Design the bracket that holds a motor with a throwing wheel directly on its shaft. The origin is the wheel's middle on the shaft axis; the motor lies toward −x and the frame toward +z.

The motor's mounting face is at x = −56. Its flange is 90 mm square, with four 6.6 mm holes for M6 screws on a 104 mm circle and a 50 mm spigot 3 mm high. The shaft reaches 57 mm beyond the face and is up to 17 mm thick. The motor's rear end is at x = −195, and a frame member stands at x = −222. The wheel's hub begins at x = −45.

Two 20 mm square posts come from the frame at x = −83 and −163 and end at z = 60. Each ball presses the wheel with up to 370 N along z, 300,000 times in all. Make 600 a year.

One bent plate does the job: a shelf under the posts, and a web for the motor. S235 of 6.35 mm, 90 mm wide like the flange, sees 370 × 73 / 605 = 45 MPa on average at the near post's edge. But the post is only 20 mm wide. If the load spreads at 45° over the 20 mm from the web, some 60 mm of the shelf's width carries it, at 370 × 73 / 403 = 67 MPa. A weld that is loaded 300,000 times still bears that. 4.76 mm plate would see about 120 MPa.

The inner bend radius is 8 mm. With the shelf's top at z = 60, the web is flat up to z = 45.6, so the flange's edge at 45 just clears the bend.

The motor can't go in endways. There are only 27 mm behind it, and its shaft is 57 mm long. So a 20 mm slot runs from the spigot's hole to the web's free edge, and the shaft enters sideways. The 50.4 mm hole then centres the motor.

The blank is laser-cut and bent, and the motor's holes are drilled afterwards, so that the bend's tolerance doesn't shift them. The web's other face is 4.6 mm from the hub. The motor's seat stays free of paint.

The part in OpenSCAD (millimetres):

```openscad
// Motor bracket.

$fn = 96;
eps = 0.01;

STIFFENER_T = 6.35;
MOTOR_PLATE_T = STIFFENER_T;  // the motor brackets take the blow of each ball
BRACKET_R = 8;
SHELF_Z = 60;
BRACKET_W = 90;
MOTOR_FACE = -56;
SHELF_END = -190;
WEB_END = -50;
BRACKET_FACE = MOTOR_FACE + MOTOR_PLATE_T;
MOTOR_PCD = 104;
MOTOR_SCREW_CLEAR = 6.6;  // clearance hole for M6
SPIGOT_HOLE = 50.4;
SHAFT_SLOT = 20;

function arc(centre, r, from, to, steps = $fn / 4) =
    [for (i = [0:steps])
        let (a = from + (to - from) * i / steps)
        centre + r * [cos(a), sin(a)]];

// The section of the bent sheet, with BRACKET_R inside the bend.
module folded() {
    outer_r = BRACKET_R + MOTOR_PLATE_T;
    centre = [BRACKET_FACE - outer_r, SHELF_Z - outer_r];
    polygon(concat(
        [[SHELF_END, SHELF_Z]],
        arc(centre, outer_r, 90, 0),
        [[BRACKET_FACE, WEB_END], [MOTOR_FACE, WEB_END]],
        arc(centre, BRACKET_R, 0, 90),
        [[SHELF_END, SHELF_Z - MOTOR_PLATE_T]]
    ));
}

// Four places on a pitch circle, on the diagonals.
module pattern(diameter) {
    for (a = [45, 135, 225, 315])
        translate(diameter / 2 * [cos(a), sin(a)])
            children();
}

module motor_openings() {
    circle(d = SPIGOT_HOLE);
    translate([-SHAFT_SLOT / 2, WEB_END - eps])
        square([SHAFT_SLOT, -WEB_END + eps]);  // the shaft enters here
    pattern(MOTOR_PCD)
        circle(d = MOTOR_SCREW_CLEAR);
}

middle_x = BRACKET_FACE - MOTOR_PLATE_T / 2;

difference() {
    rotate([90, 0, 0])
        linear_extrude(height = BRACKET_W, center = true)
            folded();
    translate([middle_x, 0, 0])
        rotate([90, 0, 90])
            linear_extrude(height = 2 * MOTOR_PLATE_T, center = true)
                motor_openings();
}
```
